Design the fixed housing of a 40 mm air slide, 1,500 a year, for filtered air up to 0.7 MPa. With x from the rear, y from the middle plane and depth from the mounting base, two 20 mm pistons run at y ±16, depth 15; O-ring plugs (21 mm seats, 22 mm retaining rings) close both ends, and a return button strikes the front at x 91.5. A guide bar 24 wide seats at depth 28.5, held by M6 screws from the base at x 44.5 and 84.5, and brings 58 N m of yaw. A stop bracket 13 wide sits at x 82, y −36.5, on M6 threads at depths 8 and 22, and brings 1,200 N along x. The moving table passes at depth 30.5, at 29.5 beyond y −32.5 and at 26 beyond y 31. Customers need M6 at x 15 and 70, also open to M5 bolts from the table's side, dowels at x 35 and 70, y −30, two 1/8 ports on one side and 4 mm switch grooves on the other.

Two long parallel bores and a constant outline suit an extrusion in 6063-T6, sawn, machined and hard anodised for the seals. Three base ribs, 12, 14 and 9 mm wide, rest on the machine, and the middle one has the mounting threads; between them the metal follows the bores at a radius of 13 mm, which saves mass. At the O-ring seats that leaves 2.5 mm of wall, and 0.7 MPa gives 0.7 × 10.5 / 2.5 = 2.9 MPa.

Each port runs on as a 3.5 mm drilling through the near bore into the far one, so no plug is needed. Cones of 20° lead the O-rings from the 22 mm mouths into their seats.

The guide bar sits between shoulders with 0.04 mm of play, so the yaw goes into metal and not only into screw friction. The bracket gets a seat 1.5 mm deep and 13.2 mm wide for the same reason. The outline stays 0.5 mm clear of the table's near wall and 0.8 mm clear of its raised edge.

The part in build123d (millimetres):

```python
"""Body, base up: z is 50 less the depth from the mounting base."""

import math
from build123d import *

BORE_D = 20
BORE_Y = 16
BORE_Z = 35
HEIGHT = 50
PORT_D = 9.728
STOP_D = 12
TAP_DRILL = {2.5: 2.05, 4: 3.3, 5: 4.2, 6: 5, PORT_D: 8.6, STOP_D: 10.8}
CLEAR = {2.5: 2.9, 5: 5.5, 6: 6.6}
CBORE = {5: 9.5, 6: 11}
DRILL_POINT = 140
LEAD = 0.3  # lead-in chamfer
RAMP_ANGLE = 20  # ISO 3601-2 lead-in, wherever a seal is pushed over a step
BODY_L = 91.5
PORT_FACE = -38
FAR_FACE = 35
BELLY_Z = 20.2
SHOULDER_Z = 21
WALL_R = 13
MID_RIB_Y = 7
SIDE_RIB_Y = 26
VALLEY_R = 1.5
DIE_R = 0.4
REBATE_GAP = 0.8  # round the table's lip, between faces left as extruded
SWITCH_D, SWITCH_MOUTH, SWITCH_Y = 4.3, 3, 32.3  # for 4 mm round auto switches
SWITCH_Z = (31, 37.5)
MOUNT_X = (15, 70)
MOUNT_THREAD = 12
MOUNT_THROUGH = 5.1  # passes an M5 bolt from the table's side
MOUNT_CBORE = 5.5
GUIDE_SCREW_X = (44.5, 84.5)
GUIDE_SCREW_SINK = 7
DOWEL_D, DOWEL_DEPTH, DOWEL_SLOT_L = 5, 5, 6
DOWEL_X, DOWEL_SLOT_X, DOWEL_Y = 70, 35, -30
PORT_X = (9.5, 64)
PORT_THREAD, PORT_DRILL = 9.2, 10.6  # 7.4 of full thread and the tap's lead, over a flat floor
PASSAGE_D = 3.5  # through both bores
SEAT_DEPTH = 1.5
SEAT_PLAY = 0.04  # the seat's walls key the ground centre guide against the stop's blow
BLOCK_PLAY = 0.2  # the adjuster block's seat keys it likewise; 0.05 is left with both milled widths at their worst
MOUTH_D, MOUTH_LEAD = 22, 0.5
GLAND_D = 21  # O-ring seat
RING_D = 23
RING_GROOVE = 1.1
REAR_RING, REAR_MOUTH, REAR_GLAND = 1.5, 3.7, 7  # the mouth leaves the cap end play, so that its ring goes in; air holds it against the ring
FRONT_RING, FRONT_MOUTH, FRONT_GLAND = 5, 14.7, 29.5  # likewise for the rod cover and its seal support
LIP_Y, LIP_Z = 31, 24
GUIDE_W = 24
GUIDE_Z1 = 21.5
RAIL_OUT = 26.5
BLOCK_X = 82
BLOCK_T = 13
SEAT_Y = PORT_FACE + SEAT_DEPTH
BLOCK_SCREW_Z = (28, 42)
BLOCK_THREAD, BLOCK_DRILL = 8.5, 10


def drilled(d, depth, point=True):
    """A drilled hole at each current location, going down its z axis."""
    Cylinder(d / 2, depth, align=(Align.CENTER, Align.CENTER, Align.MAX), mode=Mode.SUBTRACT)
    if point:
        with Locations((0, 0, -depth)):
            Cone(0, d / 2, d / 2 / math.tan(math.radians(DRILL_POINT / 2)), align=(Align.CENTER, Align.CENTER, Align.MAX), mode=Mode.SUBTRACT)


def lead_in(d, size=LEAD, depth=0, angle=45):
    """The chamfer at the mouth of a hole of diameter d."""
    with Locations((0, 0, -depth)):
        Cone(d / 2, d / 2 + size, size / math.tan(math.radians(angle)), align=(Align.CENTER, Align.CENTER, Align.MAX), mode=Mode.SUBTRACT)


def tapped(d, thread, drill=0):
    """A tapped hole; blind, if the tap drill's depth is given."""
    drilled(d, thread, point=False)
    lead_in(d)
    if drill:
        drilled(TAP_DRILL[d], drill)


def counterbored(d, sink, depth):
    """The seat of a socket cap screw."""
    drilled(CLEAR[d], depth, point=False)
    drilled(CBORE[d], sink, point=False)


def facing(normal, *points):
    """Locations on a face with that outward normal."""
    return Locations(*[Plane(origin=p, z_dir=normal).location for p in points])


def corners(sketch, *points):
    """The sketch's vertices nearest to the points."""
    return [sketch.vertices().sort_by_distance((*p, 0))[0] for p in points]


def body_section(stock=0):
    """The body's extrusion, in y and z, with stock on the base, the guide seat and the bores."""
    rebate_y, rebate_z, seat_y = LIP_Y - REBATE_GAP, LIP_Z + REBATE_GAP, (GUIDE_W + SEAT_PLAY) / 2 - stock
    top, valley_w = HEIGHT + stock, SIDE_RIB_Y - MID_RIB_Y
    with BuildSketch() as section:
        Polygon((PORT_FACE, top), (PORT_FACE, SHOULDER_Z), (-RAIL_OUT, SHOULDER_Z), (-RAIL_OUT + 1, BELLY_Z),
                (-seat_y, BELLY_Z), (-seat_y, GUIDE_Z1 - stock), (seat_y, GUIDE_Z1 - stock), (seat_y, BELLY_Z),
                (rebate_y, BELLY_Z), (rebate_y, rebate_z), (FAR_FACE, rebate_z), (FAR_FACE, top), align=None)
        with Locations((-SIDE_RIB_Y, BORE_Z), (MID_RIB_Y, BORE_Z)):
            Rectangle(valley_w, top - BORE_Z, align=Align.MIN, mode=Mode.SUBTRACT)
        with Locations((-BORE_Y, BORE_Z), (BORE_Y, BORE_Z)):
            Circle(WALL_R)
        valleys = [(s * y, BORE_Z + math.sqrt(WALL_R**2 - (y - BORE_Y) ** 2)) for s in (-1, 1) for y in (MID_RIB_Y, SIDE_RIB_Y)]
        fillet(corners(section, *valleys), VALLEY_R)
        with Locations((-BORE_Y, BORE_Z), (BORE_Y, BORE_Z)):
            Circle(BORE_D / 2 - stock, mode=Mode.SUBTRACT)
        with Locations(*[(SWITCH_Y, z) for z in SWITCH_Z]):
            Circle(SWITCH_D / 2, mode=Mode.SUBTRACT)
            Rectangle(FAR_FACE - SWITCH_Y, SWITCH_MOUTH, align=(Align.MIN, Align.CENTER), mode=Mode.SUBTRACT)
        lips = [(FAR_FACE, z + s * SWITCH_MOUTH / 2) for z in SWITCH_Z for s in (-1, 1)]
        fillet(corners(section, (PORT_FACE, SHOULDER_Z), (rebate_y, BELLY_Z), (rebate_y, rebate_z), (FAR_FACE, rebate_z), *lips), DIE_R)
    return section.sketch


section = body_section()
with BuildPart() as part:
    extrude(Plane.YZ * section, BODY_L, dir=(1, 0, 0))
    # Bore ends: mouth, O-ring seat and retaining ring groove
    for x, way, ring, mouth, gland in ((0, -1, REAR_RING, REAR_MOUTH, REAR_GLAND), (BODY_L, 1, FRONT_RING, FRONT_MOUTH, FRONT_GLAND)):
        with facing((way, 0, 0), (x, -BORE_Y, BORE_Z), (x, BORE_Y, BORE_Z)):
            drilled(MOUTH_D, mouth, point=False)
            drilled(GLAND_D, gland, point=False)
            lead_in(MOUTH_D, MOUTH_LEAD)
            lead_in(GLAND_D, (MOUTH_D - GLAND_D) / 2, mouth, RAMP_ANGLE)
            if way > 0:
                lead_in(BORE_D, (GLAND_D - BORE_D) / 2, gland, RAMP_ANGLE)
            with Locations((0, 0, -ring)):
                drilled(RING_D, RING_GROOVE, point=False)
    # Base: mounting threads, guide screws, dowel hole and slot
    with Locations(*[(x, 0, HEIGHT) for x in MOUNT_X]):
        tapped(6, MOUNT_THREAD)
        drilled(MOUNT_THROUGH, HEIGHT - GUIDE_Z1, point=False)
    with facing((0, 0, -1), *[(x, 0, GUIDE_Z1) for x in MOUNT_X]):
        drilled(CBORE[5], MOUNT_CBORE, point=False)
    with Locations(*[(x, 0, HEIGHT) for x in GUIDE_SCREW_X]):
        counterbored(6, GUIDE_SCREW_SINK, HEIGHT - GUIDE_Z1)
    with BuildSketch(Plane.XY.offset(HEIGHT)):
        with Locations((DOWEL_X, DOWEL_Y)):
            Circle(DOWEL_D / 2)
        with Locations((DOWEL_SLOT_X, DOWEL_Y)):
            SlotOverall(DOWEL_SLOT_L, DOWEL_D)
    extrude(amount=-DOWEL_DEPTH, mode=Mode.SUBTRACT)
    # Port face: ports, air passages and the adjuster's seat
    with facing((0, -1, 0), *[(x, PORT_FACE, BORE_Z) for x in PORT_X]):
        tapped(PORT_D, PORT_THREAD)
        drilled(TAP_DRILL[PORT_D], PORT_DRILL, point=False)
        drilled(PASSAGE_D, BORE_Y - PORT_FACE, point=False)
    with Locations((BLOCK_X, PORT_FACE, BORE_Z)):
        Box(BLOCK_T + BLOCK_PLAY, 2 * SEAT_DEPTH, HEIGHT, mode=Mode.SUBTRACT)
    with facing((0, -1, 0), *[(BLOCK_X, SEAT_Y, z) for z in BLOCK_SCREW_Z]):
        tapped(6, BLOCK_THREAD, BLOCK_DRILL)

result = part.part
```
